We need 600 pistons a year for the air springs of a vibration isolation table, each standing on a rubber column of 62 mm with a 20 mm bore and carrying the centre of a rolling diaphragm. From the piston's lower face, a fixed 14 mm post with an airway reaches 4 mm up and must stop the piston after 3 mm of sway; the 0.9 mm diaphragm, with a 46 mm hole and a bead 2.5 mm high to be squeezed to 1.9 mm, sits at 20.1 mm, its fold needs a 10 mm gap inside a ring of 90 mm bore and touches the piston to about 15 mm below that seat at full travel and sway; and a spacer with a 16 mm bore and four M5 screws on a 33 mm circle, reaching 9 mm in, rests at 22 mm. It bears 1.66 kN downward, which 0.4 MPa of dry air must be able to lift, and the spacer can pull upward with 2.7 kN.

A 90 mm ring less a 10 mm gap each side makes the piston 70 mm. The air then works on a mean diameter of 80 mm, or 5,027 mm², and 1,660/5,027 = 0.33 MPa lifts the load.

I turn it from 6061 and anodise it, as every working face is round about one axis. The foot is 62 mm, like the rubber that is bonded to it, and widens at 45° to 70 mm. The straight side runs to just over 15 mm below the seat, so the fold stays off the cone. Both its edges have 2 mm radii to spare the rubber.

A 44 mm hub stands 1.9 mm above the seat. The spacer is drawn down on it, metal on metal, so the hub and not the screws' torque sets the bead's squeeze. A 15.95 mm pilot centres the spacer.

Below, a 20 mm well gives the post its 3 mm all round, and an 8 mm bore carries the air on. The four M5 threads are blind and 11 mm deep; each takes 2,700/4 = 675 N.

CAD program (OpenSCAD, mm):

```openscad
// Piston.

$fn = 192;
eps = 0.01;

LEG_Z = 105;
LEG_H = 377;
CAP_Z = LEG_Z + LEG_H;
CAP_T = 12;
FIT = 0.05;
PITCH = [[3, 0.5], [4, 0.7], [5, 0.8], [6, 1], [8, 1.25]];
EDGE = 0.5;
FINE_EDGE = 0.3;
BASE_Z = CAP_Z + CAP_T;
BASE_T = 12;
MOUNT_Z = BASE_Z + BASE_T;
NECK_D = 62;
MOUNT_PLATE_T = 8;
SHIM_T = 1;
LAYERS = 5;
LAYER_T = 4;  // NR of 40 Shore A, in series with the diaphragm's fold: about 2 Hz sideways under 250 kg
STACK_Z = MOUNT_Z + MOUNT_PLATE_T;
STACK_H = LAYERS * LAYER_T + (LAYERS - 1) * SHIM_T;
SHEAR = 3;
POST_D = 14;
WELL_DEPTH = 9;
MOUNT_BORE = POST_D + 2 * SHEAR;
PISTON_Z = STACK_Z + STACK_H;
RING_Z = 538;
RING_H = 21;
PISTON_D = 70;
ROLL_R = 2;
RUBBER_T = 0.9;
BEAD_H = 2.5;
BEAD_SQUEEZE = 0.6;
BEAD_GROOVE = BEAD_H - BEAD_SQUEEZE - RUBBER_T;
HUB_D = 44;
PILOT_D = 16;
PILOT_H = 4;
AIRWAY_D = 8;
LID_Z = RING_Z + RING_H;
CROWN_H = LID_Z - RUBBER_T - PISTON_Z;
HUB_H = LID_Z + BEAD_GROOVE - PISTON_Z;
PISTON_CIRCLE = 33;
DISK_TAPPED = 11;

function drill_point(d) = 0.3 * d;

// Points of an arc about [x, z], from angle a to angle b.
function arc(x, z, r, a, b, steps = 24) =
    [for (i = [0:steps]) let (t = a + (b - a) * i / steps) [x + r * cos(t), z + r * sin(t)]];

// A tapped hole below z = 0, drilled three pitches deeper.
module blind_tapped(d, depth) {
    pitch = lookup(d, PITCH);
    core = (d - pitch) / 2;
    drilled = depth + 3 * pitch;
    rotate_extrude()
        polygon([
            [0, eps], [0, -drilled - drill_point(2 * core)], [core, -drilled],
            [core, -depth], [d / 2, -depth], [d / 2, eps]
        ]);
}

bore = AIRWAY_D / 2;
well = MOUNT_BORE / 2;
pilot = (PILOT_D - FIT) / 2;
top = HUB_H + PILOT_H;

// The turned outline in radius and height.
module half_section() {
    roll_x = PISTON_D / 2 - ROLL_R;
    flare_z = (PISTON_D - NECK_D) / 2;
    polygon(concat(
        [[bore, WELL_DEPTH], [well, WELL_DEPTH], [well, 0], [NECK_D / 2, 0]],
        arc(roll_x, flare_z + ROLL_R * tan(22.5), ROLL_R, -45, 0),
        arc(roll_x, CROWN_H - ROLL_R, ROLL_R, 0, 90),
        [
            [HUB_D / 2, CROWN_H],
            [HUB_D / 2, HUB_H - FINE_EDGE], [HUB_D / 2 - FINE_EDGE, HUB_H],
            [pilot, HUB_H],
            [pilot, top - EDGE], [pilot - EDGE, top],
            [bore + EDGE, top], [bore, top - EDGE]
        ]
    ));
}

difference() {
    rotate_extrude() half_section();
    for (k = [0:3])
        rotate([0, 0, 45 + k * 90])
            translate([PISTON_CIRCLE / 2, 0, HUB_H])
                blind_tapped(5, DISK_TAPPED);
}
```
